This shaft joins a quadcopter's propeller to its motor. Heights are from the motor's mounting face.

- Two bearings, bore 4 mm, at 2.5 to 6.5 and 9.5 to 13.5 mm. Their inner rings are 5.6 mm across. The rotor must come out by hand for service.
- An M2 screw and washer from below keep the shaft in. They must not clamp the bearing.
- Bell: bore 5 mm, from 15 to 19.5 mm, pressed on from above. Fixed windings below it stay outside radius 5.5 mm.
- Propeller hub: bore 5.05 mm, 7.2 mm thick, on top of the bell.
- Flanged M5 lock nut, 7.1 mm high, clamping with 1 kN; its insert must be passed right through.
- 0.13 N m, 13 N of thrust, blade strikes.
- Outdoors. 6,000 a year.

Blade strikes bend the shaft just above the upper bearing, so it wants strong steel that doesn't rust: 420 stainless, turned, hardened, tempered tough and then ground.

The journal is 3.99 mm and slides in the bearings. A 5.4 mm step rests on the upper inner ring and stays clear of the shield. The lower end stands 0.1 mm proud of the lower bearing, so the washer seats on the shaft and leaves the bearing free.

A 7 mm collar supports the bell, whose seat is 5.03 mm, a press of 0.03 mm. Above it the shaft is 5 mm for hub and thread. It ends at 34.3 mm, 0.5 mm past the nut.

A 2 mm bore from the top saves weight. It leaves about 11 mm² in the thread, so 1 kN gives 90 MPa. This bore and the M2 hole both stop short of the stretch from 10 to 17 mm, which stays solid where a strike bends it most.

The corner between journal and step, at 13.5 mm, lies in that same stretch. If it were sharp, a strike could start a crack there, and no grinding wheel cuts it square. So an undercut is turned there before hardening. Its corner has a 0.2 mm radius, sunk 0.2 mm into the step's underside so that the inner ring still sits flat, on a band 0.4 mm wide. It also takes 0.1 mm off the radius at the journal's last 0.5 mm, where the wheel runs out. The 3.79 mm left there is 14% weaker in bending than the full journal; a sharp corner would cost far more.

The model, in build123d:

```python
"""Shaft. Journal, collar, press seat in the bell, and the propeller's seat with its M5 thread."""

import math
from build123d import *

POST_TAP = 7.5
POST_DRILL = 9
SINK, POINT = 0.15, 0.3  # countersink of a tapped hole; a drill's point, in diameters
TUBE_H = 13.5
BELL_ROOF = 15
BELL_TOP = 19.5
JOURNAL_D = 3.99
UNDERCUT, UNDERCUT_R = 0.1, 0.2  # where the journal meets the step: depth into the journal; corner radius, and depth into the step
SHAFT_Z, SHAFT_TOP, SHAFT_PRESS = 2.4, 34.3, 5.03
STEP_D = 5.4
COLLAR_D = 7
COLLAR_Z = 14
END_TAP, END_DRILL, TOP_BORE_D, TOP_BORE_H = 5.5, 6.7, 2, 16


def rounded(corners):
    """A face through (x, y, radius) corners."""
    points, bends = [Vector(c[:2]) for c in corners], []
    for k, (p, (*_, r)) in enumerate(zip(points, corners)):
        back, on = (points[k - 1] - p).normalized(), (points[(k + 1) % len(points)] - p).normalized()
        half = math.radians(back.get_angle(on)) / 2
        reach = r / math.tan(half)
        bends.append((p + back * reach, p + (back + on).normalized() * (r / math.sin(half) - r), p + on * reach) if r else (p,))
    arcs = [Edge.make_three_point_arc(*b) for b in bends if len(b) == 3]
    lines = [Edge.make_line(a[-1], b[0]) for a, b in zip(bends, bends[1:] + bends[:1]) if (a[-1] - b[0]).length > 1e-6]
    face = Face(Wire(arcs + lines))
    return face if face.normal_at().Z > 0 else -face


def revolved(points):
    """The section (r, z) of a turned piece, in the plane XZ."""
    return Plane.XZ * rounded([(r, z, rest[0] if rest else 0) for r, z, *rest in points])


def tapped(mouth, way, d=3, core=2.5, thread=POST_TAP, depth=POST_DRILL):
    """The section of a blind tapped hole, from its countersunk mouth to the drill's point."""
    return [(d / 2 + SINK, mouth), (d / 2, mouth + way * SINK), (d / 2, mouth + way * thread), (core / 2, mouth + way * thread),
            (core / 2, mouth + way * depth), (0, mouth + way * (depth + POINT * core))]


LEAD = 0.3  # lead-in of seats and spigots
NECK = JOURNAL_D / 2 - UNDERCUT
SHAFT_UNDERCUT = [(JOURNAL_D / 2, TUBE_H - 0.5), (NECK, TUBE_H - 0.2, UNDERCUT_R), (NECK, TUBE_H + UNDERCUT_R, UNDERCUT_R),
                  (NECK + 2 * UNDERCUT_R, TUBE_H + UNDERCUT_R, UNDERCUT_R), (NECK + 2 * UNDERCUT_R, TUBE_H)]  # the grinding wheel runs out here
SHAFT_LOWER = [(JOURNAL_D / 2 - LEAD, SHAFT_Z), (JOURNAL_D / 2, SHAFT_Z + LEAD), *SHAFT_UNDERCUT, (STEP_D / 2, TUBE_H), (STEP_D / 2, COLLAR_Z), (COLLAR_D / 2, COLLAR_Z)]
SHAFT_UPPER = [(2, SHAFT_TOP), (2.5, SHAFT_TOP - 0.5), (2.5, BELL_TOP - LEAD), (SHAFT_PRESS / 2, BELL_TOP - 2 * LEAD), (SHAFT_PRESS / 2, BELL_ROOF), (COLLAR_D / 2, BELL_ROOF)]

hollow = [(TOP_BORE_D / 2, SHAFT_TOP), (TOP_BORE_D / 2, SHAFT_TOP - TOP_BORE_H), (0, SHAFT_TOP - TOP_BORE_H - POINT * TOP_BORE_D)]
with BuildPart() as shaft:
    revolve(revolved(SHAFT_LOWER + SHAFT_UPPER[::-1] + hollow + tapped(SHAFT_Z, 1, 2, 1.6, END_TAP, END_DRILL)[::-1]), Axis.Z)

result = shaft.part
```
